The piece wanted here joins three others in an outrunner motor: magnet ring, shaft and propeller. It turns at up to 6,000 rpm, passes 1.1 N m, and has to let cooling air through. The motor works in rain.

Heights are from the ring's upper end face, up positive:
- Ring: 60 mm outside, 57.6 inside; its bore is free for 3.5 mm down to the magnets.
- Shaft: collar 8.5 across, with its shoulder at +4.5. Above it is a ground seat of 6.02 up to +9.2.
- Propeller hub: sits at +9.5, with two M3 screws 15 mm apart. Two bosses, 6.5 across, hang 1.5 below its seat at 21 mm from the axis.
- Windings: up to −0.5, within a radius of 24.5. The fixed bearing tube, 19 across, ends at +0.5.

Ring and shaft must run true to each other. We need 240 a year.

Running true comes first, so the seats for ring and shaft are turned in one chucking. It is 6061 aluminium, light and not magnetic.

A 3 mm spigot goes into the ring with 0.09 mm of interference and stays 0.5 clear of the magnets. The 6 mm bore is pressed on the shaft down to its collar. In the middle the crown is 5 mm thick, which gives the hub's M3 screws their thread; at 1.1 N m each carries about 73 N sideways. From there it thins to 1.7 mm where it meets the wall, to save mass.

The hub sits on a raised boss 26 mm across. Outside it the crown drops by 1.5 mm and slopes on down, so the hub's two bosses hang free.

Two rows of 15 slots let the air through. A 12 mm cutter goes 3 mm deep, just through the 2.3 mm wall, and leaves full metal between the slots. Putty inside the spigot balances the finished bell.

CAD program (CadQuery, mm):

```python
"""Rotor cap. Heights are from the motor's foot: the ring's upper end face is at z = 27.5. The finished bell is balanced to G6.3 with epoxy putty inside the spigot"""

import cadquery as cq

M3 = 3
RING_PRESS = 0.09
MOTOR_D = 60
BEARING_ID = 6
RING_Z, RING_ID = (9.5, 27.5), 57.6
CAP_SPIGOT, CAP_ID, CAP_CEILING, CAP_RIM, CAP_TOP, CAP_BOSS_D = 3, 55.4, 32, 33.5, 37, 26
VENTS, VENT_H, VENT_SAW = 15, 0.9, 12
CAP_VENTS = (28.7, 30.9)
CAP_VENT_DEPTH = 3
HUB_SCREW_X = 7.5
PIVOT_BOSS = (6.5, 1.5)


def half_section(points):
    """The section of a turned piece, as (radius, z)."""
    return cq.Workplane("XZ").polyline(points).close()


def vent_row(z, depth):
    return (
        cq.Workplane("XY", origin=(0, 0, z))
        .polarArray(MOTOR_D / 2 - depth + VENT_SAW / 2, 0, 360, VENTS)
        .circle(VENT_SAW / 2)
        .extrude(VENT_H)
    )


CAP_LOW = RING_Z[1] - CAP_SPIGOT

r, spigot, low = MOTOR_D / 2, (RING_ID + RING_PRESS) / 2, CAP_LOW
cap = half_section([
    (BEARING_ID / 2, CAP_CEILING + 0.3), (BEARING_ID / 2 + 0.3, CAP_CEILING), (CAP_ID / 2, CAP_CEILING), (CAP_ID / 2, low), (spigot - 0.3, low), (spigot, low + 0.3), (spigot, RING_Z[1]),
    (r, RING_Z[1]), (r, CAP_RIM - 0.5), (r - 0.8, CAP_RIM), (CAP_BOSS_D / 2 + 1, CAP_TOP - PIVOT_BOSS[1]), (CAP_BOSS_D / 2, CAP_TOP), (BEARING_ID / 2, CAP_TOP),
]).revolve(360, (0, 0, 0), (0, 1, 0))

for z in CAP_VENTS:
    cap = cap.cut(vent_row(z, CAP_VENT_DEPTH))

screw_holes = (
    cq.Workplane("XY", origin=(0, 0, CAP_CEILING))
    .pushPoints([(-HUB_SCREW_X, 0), (HUB_SCREW_X, 0)])
    .circle(M3 / 2)
    .extrude(CAP_TOP - CAP_CEILING)
)
cap = cap.cut(screw_holes)

result = cap
```
